People reach into a lit parcel compartment and should see an even glow, not a row of bright points. Design the cover under its lamp.
- Lamp: a board 290 by 22 mm with white LEDs facing down.
- Fixing: three M3 screws from below, on the board's centreline at its middle and 135 mm to each side. Spacers hold the cover 8 mm below the board.
- In front, 20 mm from the centreline, a steel lip hangs 8.4 mm lower than the spacers' ends. Cover and screw heads (1.65 mm) must stay hidden behind it.
- Indoors, about 20 K warmer when lit; no load.
- 240 a year.

Opal acrylic scatters the light of single LEDs and cuts cleanly on a laser, so a flat strip is enough. At 3 mm thick, with the screw heads, it hangs 4.65 mm below the spacers and stays behind the 8.4 mm lip.

It is as long as the board, 290 mm, but 26 mm wide. The extra 2 mm on each side hides the board's long edges from below and still leaves 7 mm to the lip. The corners are rounded to 3 mm.

Acrylic grows more than the steel it hangs from. Over the 135 mm from the middle screw to an end one, 20 K makes a difference of about 0.16 mm. The 3.4 mm holes give an M3 screw 0.2 mm to each side, so the strip isn't strained.

The model, in FreeCAD:

```python
"""Diffuser."""

import FreeCAD as App
import Part
from FreeCAD import Vector

CLEAR = {3: 3.4, 4: 4.5, 5: 5.5, 6: 6.6, 8: 9, 10: 11}
LAMP_XS = (-135, 0, 135)
DIFFUSER = (290, 26, 3)


def holes(points, diameter, depth=2000.0):
    """Round holes at the points of the XY plane, depth to each side of it."""
    return [Part.makeCylinder(diameter / 2, 2 * depth, Vector(x, y, -depth)) for x, y in points]


length, width, thickness = DIFFUSER
diffuser = Part.makeBox(length, width, thickness, Vector(-length / 2, -width / 2, 0))
corners = [e for e in diffuser.Edges if abs(e.Vertexes[0].Z - e.Vertexes[1].Z) > thickness / 2]
diffuser = diffuser.makeFillet(3, corners)
diffuser = diffuser.cut(holes([(u, 0) for u in LAMP_XS], CLEAR[3]))

result = diffuser
Part.show(result)
```
